Between a robot's shoulder drive and its upper arm sits a torque sensor that must be covered, and the arm must be centred on it. Measure from the sensor's outer face, with plus toward the arm. The sensor is Ø162 mm, with twelve M5 threads on a 152 mm circle and a 4 mm dowel on the same circle, midway between two of them. The upper arm's bolt flange starts at +3 mm and has a Ø134 mm bore. The fixed shoulder boss, Ø180 mm, ends at −22 mm; its lip seal, Ø174.5 mm, must run on this part across a 0.5 mm seam. A dot on the boss marks the joint's zero; with the joint there, and seen from the arm, the dowel stands 90° anticlockwise from that dot. Up to 400 Nm passes from sensor to arm. Splash and dust reach the outside. The yearly need is 800.

All the interfaces are round and share one axis, so I turn the ring from 6061-T6 in one piece and drill it.

A 3 mm web lies between sensor and arm, and the arm's own twelve screws clamp it, so the ring needs none. Each screw's share of the torque is 400 / (12 × 0.076) = 440 N, which friction under a tightened M5 carries.

On one side a skirt reaches back 21.5 mm over the sensor, bored 0.12 mm larger than it. The skirt is 9 mm thick, because its end is also the seal's running face and must reach beyond the lip. On the other side a spigot of Ø133.9 mm stands 3 mm into the arm's bore and centres it. The dowel passes through with a sliding fit. A dot on the outside marks the joint's zero, and the outside is painted like the links. The bores, the spigot, the clamped faces and the seal's running face stay bare: a coat of 0.06 mm in the skirt would use up all its play.

CAD program (CadQuery, mm):

```python
"""Shoulder ring. Covers a torque sensor, and centres the next link on it."""

import math
import cadquery as cq

SEAM_GAP = 0.5  # between two links
LEAD_IN = 0.5
SPIGOT_PLAY = 0.12
PRESS = 0.02
CLEAR = {5: 5.5}
dowel = 4
DOWEL_AT = 90
race_h, length, screws = 33, 51, 12
sensor_d, rim = 162, 14
link_pcd, link_screw, link_bore = 152, 5, 134
DOT_D, DOT_DEPTH = 2.5, 1.5  # zero marks, on both sides of each seam
sink = 10  # how deep the outer race lies under the seam face
proud = length + rim - race_h - sink
RING_WEB, RING_SPIGOT = 3, 3  # of the seam rings at axes 2 and 3


def broken(points):
    """A half section (r, z); a third number breaks that corner with a chamfer."""
    out = []
    for before, here, after in zip(points[-1:] + points[:-1], points, points[1:] + points[:1]):
        if len(here) == 2:
            out.append(here)
            continue
        for other in (before, after):
            share = here[2] / math.dist(here[:2], other[:2])
            out.append(tuple(a + (b - a) * share for a, b in zip(here[:2], other[:2])))
    return out


def seam_ring_section(d):
    """z = 0 is the torque sensor's face."""
    back, spigot = SEAM_GAP - proud, (link_bore - SPIGOT_PLAY) / 2
    return [
        (spigot - 3, 0, LEAD_IN),
        (spigot - 3, RING_WEB + RING_SPIGOT, LEAD_IN),
        (spigot, RING_WEB + RING_SPIGOT, LEAD_IN),
        (spigot, RING_WEB),
        (d / 2, RING_WEB, 0.7),
        (d / 2, back, 0.7),
        ((sensor_d + SPIGOT_PLAY) / 2, back, LEAD_IN),
        ((sensor_d + SPIGOT_PLAY) / 2, 0),
    ]


d = 180

cover = (
    cq.Workplane("XZ")
    .polyline(broken(seam_ring_section(d)))
    .close()
    .revolve(360, (0, 0), (0, 1))
)

# the first screw lies half a pitch from +X
link_holes = (
    cq.Workplane("XY")
    .polarArray(link_pcd / 2, 180 / screws, 360, screws)
    .circle(CLEAR[link_screw] / 2)
    .extrude(RING_WEB)
)
dowel_hole = (
    cq.Workplane("XY")
    .polarArray(link_pcd / 2, DOWEL_AT, 360, 1)
    .circle((dowel + PRESS) / 2)
    .extrude(RING_WEB)
)
zero_mark = (
    cq.Workplane("YZ", origin=(d / 2 + 2, 0, SEAM_GAP - proud + 4))
    .circle(DOT_D / 2)
    .extrude(-(2 + DOT_DEPTH))
)

result = cover.cut(link_holes).cut(dowel_hole).cut(zero_mark)
```
